Two plastic front shells of a delivery robot meet under its doors, with a 1 mm seam on the centre line. We need a piece behind the seam that keeps them flush and holds their lower edge to the deck.

The pair must slide on from the front as one, after the doors are hung, and no fastening of this piece may show outside. Three M4 screws through each shell's side then keep the pair from sliding forward again.

Datum: the robot's plan centre, y rearward. The shells' inner face is an arc of radius 547 mm centred at y = 200. The deck's top is flat. In it stand two shoulder screws at x ±70, y −312, with 8 mm shoulders 10 mm high under 13 mm heads. Trolleys will knock the shells backward. One per robot, 300 a year.

Since nothing may show, the splice is bonded to the backs of both shells and catches the deck screws by open slots.

It is 9.53 mm aluminium plate, laser-cut. The thickness does two jobs: it gives the adhesive a 9.5 mm high edge along 100 mm of each shell, and it fits under the screws' heads, 10 mm up, with about 0.5 mm to spare, so it slides but cannot lift. The front edge follows the shells at 0.1 mm, which lines them up as the glue sets.

Two slots, 8.6 mm wide, open to the rear. Their mouths are chamfered 2 mm to find the screws blind. The round ends stop against the shoulders with 0.3 mm of play, so a knock from the front goes into the deck. Against a forward pull the slots hold nothing; that is left to the screws in the shells' sides. About 26 mm of metal stays ahead of each slot. The 13 mm heads lap the slots by 2.2 mm a side.

CAD program (CadQuery, mm):

```python
"""Corner splice. Joins the two front shells under the doors; its slots slide under two shoulder screws on the deck."""

import math
import cadquery as cq

PLATE_3_8 = 9.53
HALF_LENGTH = 350
END_R = 550
END_CENTRE = END_R - HALF_LENGTH
WALL = 3
SPLICE_W, SPLICE_T, SPLICE_BACK, SPLICE_SLOTS, SPLICE_SLOT_L = 200, PLATE_3_8, -300, 140, 12
LINK_PIN = 8
SIDES = (-1, 1)

front_r = END_R - (WALL + 0.1)
corner_y = END_CENTRE - math.sqrt(front_r ** 2 - (SPLICE_W / 2) ** 2)
slot_w = LINK_PIN + 0.6

splice = (
    cq.Workplane("XY")
    .moveTo(-SPLICE_W / 2, SPLICE_BACK)
    .lineTo(-SPLICE_W / 2, corner_y)
    .threePointArc((0, END_CENTRE - front_r), (SPLICE_W / 2, corner_y))
    .lineTo(SPLICE_W / 2, SPLICE_BACK)
    .close()
    .extrude(SPLICE_T)
)

slots = (
    cq.Workplane("XY")
    .pushPoints([(i * SPLICE_SLOTS / 2, SPLICE_BACK) for i in SIDES])
    .slot2D(2 * SPLICE_SLOT_L + slot_w, slot_w, 90)
    .extrude(SPLICE_T)
)

splice = splice.cut(slots).edges("|Z").edges(">Y").chamfer(2)

result = splice
```
